This part is piston and rod of a hydraulic cylinder in a prosthetic ankle, with an electric lead screw inside it. The bore is 20 mm, and its end faces, 46.6 mm apart, must leave a stroke of 31.5 mm. The rod runs through seals for 12.7 mm, which are fitted over its free end. From the piston's upper face, the 6.35 mm lead screw reaches 52 mm deep. Its nut has a 9.4 mm body that reaches 22 mm deep, a 15.9 mm flange 2.9 mm thick, and two M1.6 screws 6.4 mm from the axis. An end fitting with an M6 x 0.5 stud 8 mm long seats 69.8 mm from that face. The piston takes a guide ring (17 mm groove, 4 mm wide) and a seal (15.1 mm groove, 2.2 mm wide). In a stumble the load is 6.3 kN push or 3.8 kN pull. Twenty are made a year.

The stroke sets the piston's length: 46.6 - 31.5 leaves 15 mm, and its end faces are the stops. Piston and rod are turned as one piece, so no joint between them has to carry the load or be sealed. 303 stainless cuts well, and hard chrome gives the rod the surface that its seals need.

A 9.5 mm hollow, 53 mm deep, takes the nut and clears the screw's end by 1 mm. It leaves a 1.6 mm wall, or 56 mm², which sees 113 MPa at 6.3 kN. The nut's flange lies in a 16 mm recess 3 mm deep, flush with the piston.

The piston is 19.85 mm in diameter, so the guide ring runs on the bore and the metal does not. The rod's free end is reduced to 11.8 mm over 3 mm and carries the 10 mm spanner flats there, where no seal runs. An unbroken cone then leads the seals onto the full diameter.

The model, in CadQuery:

```python
"""Piston rod."""

import cadquery as cq

PITCH = {1.6: 0.35, 2: 0.4, 2.5: 0.45, 3: 0.5, 5: 0.8, 6: 0.5, 24: 0.5}  # M6 and M24 are fine threads
BORE = 20
ROD_D, ROD_L, PISTON_L, ROD_HOLLOW = 12.7, 69.8, 15, 53
ROD_END_D, ROD_FLATS, ROD_CONE = 11.8, (10, 3), 1.2  # flats for a thin 10 spanner, on an end that the seals don't touch; an unbroken cone follows
NUT_D = 9.5
NUT_FLANGE_D = 16
NUT_FLANGE_T = 3
NUT_SCREWS = [(0, -6.4), (0, 6.4)]
GLIDE_GROOVE = 4.9
GLIDE_W = 2.2
GUIDE_GROOVE, PISTON_GROOVE = (17, -6.5, 4), (BORE - GLIDE_GROOVE, -11.75, GLIDE_W)
PISTON_ROD = [
    (11.2, -ROD_L), (ROD_END_D, 0.3 - ROD_L), (ROD_END_D, ROD_FLATS[1] - ROD_L), (ROD_D, ROD_FLATS[1] + ROD_CONE - ROD_L), (ROD_D, -PISTON_L),
    (19.2, -PISTON_L), (19.85, 0.5 - PISTON_L), (19.85, -3.2), (18.5, -2.5), (18.5, 0),
    (NUT_FLANGE_D, 0), (NUT_FLANGE_D, -NUT_FLANGE_T), (NUT_D, -NUT_FLANGE_T), (NUT_D, -ROD_HOLLOW), (0, -ROD_HOLLOW - 1.7),
    (0, -ROD_L)]
SPIGOT_D = 6
SPIGOT_L = 8


def turned(profile, origin=(0, 0, 0)):
    """Revolves a profile (diameter, z) about the vertical through origin."""
    return (
        cq.Workplane("XZ", origin=origin)
        .polyline([(d / 2, z) for d, z in profile])
        .close()
        .revolve(360, (0, 0, 0), (0, 1, 0))
    )


def drilled_depth(d, thread):
    return thread + 2 * PITCH[d]


def tapped(mouth, way, d, thread):
    """Blind tapped hole, with the tap drill's run-on and point."""
    core, depth = d - PITCH[d], drilled_depth(d, thread)
    tip = depth + 0.18 * core
    profile = [(0, 0), (d, 0), (d, thread), (core, thread), (core, depth), (0.02, tip), (0, tip)]
    return turned([(width, way * z) for width, z in profile], mouth)


UP = 1
DOWN = -1

rod = turned(PISTON_ROD)

for d, z, width in (GUIDE_GROOVE, PISTON_GROOVE):
    rod = rod.cut(cq.Workplane("XY", origin=(0, 0, z - width / 2)).circle(BORE / 2).circle(d / 2).extrude(width))

rod = rod.cut(tapped((0, 0, -ROD_L), UP, SPIGOT_D, SPIGOT_L + 1.5))
for x, y in NUT_SCREWS:
    rod = rod.cut(tapped((x, y, -NUT_FLANGE_T), DOWN, 1.6, 3.5))

# spanner flats
flats = (
    cq.Workplane("XY", origin=(0, 0, -ROD_L))
    .pushPoints([(0, -(ROD_FLATS[0] + BORE) / 2), (0, (ROD_FLATS[0] + BORE) / 2)])
    .rect(2 * BORE, BORE)
    .extrude(ROD_FLATS[1])
)
rod = rod.cut(flats)

result = rod
```
